Four pads are glued to wooden stop blocks in the carrying case of a 15 kg grinding head. Two of them catch the head's steel back plate when the case hangs by its handle; the other two cover upright end faces of the blocks.

- The blocks are 28 mm thick, and the lowest upright face is 25 mm high.
- Between plate and block there is a gap of 11.9 mm, with parallel faces.
- The two working pads share 147 N. One of them meets only the plate's edge, over a strip about 8 mm wide and 25 high, and takes some 70 N there. The counterbore of a screw in the plate, 11 mm across, lies half in that strip and takes about 45 mm² out of it.
- Oil from the head may get on them.
- One pattern for all four places, so 400 a year.

Oil rules out natural rubber, so I take nitrile sheet. A flat rectangle, 25 x 28 mm, fits the lowest face and can be cut from 12 mm sheet without a mould, which 400 a year would hardly pay for.

At 12 mm thick the pad fills the 11.9 mm gap with 0.1 mm of squeeze, if the sheet is true to size. Such sheet can vary by about 1 mm either way, so a thin pad may leave the head a run-up of some 0.9 mm. At 147 N that is only 0.13 J, which the rubber takes easily; a thick pad just sets the head about 1 mm further forward. The hard case is the pad that meets only the plate's edge: 8 x 25 mm less 45 mm² for the counterbore leaves 155 mm², and 70 N on that is 0.45 MPa, still modest for solid rubber. The thickness gives it room to yield in a jolt. With no holes and no marked side, any pad fits any place, and glue holds it.

The part in CadQuery (millimetres):

```python
"""Stop pad."""

import cadquery as cq

STOP_PAD = (25, 28, 12)

result = cq.Workplane("XY").box(*STOP_PAD, centered=(True, True, False))
```
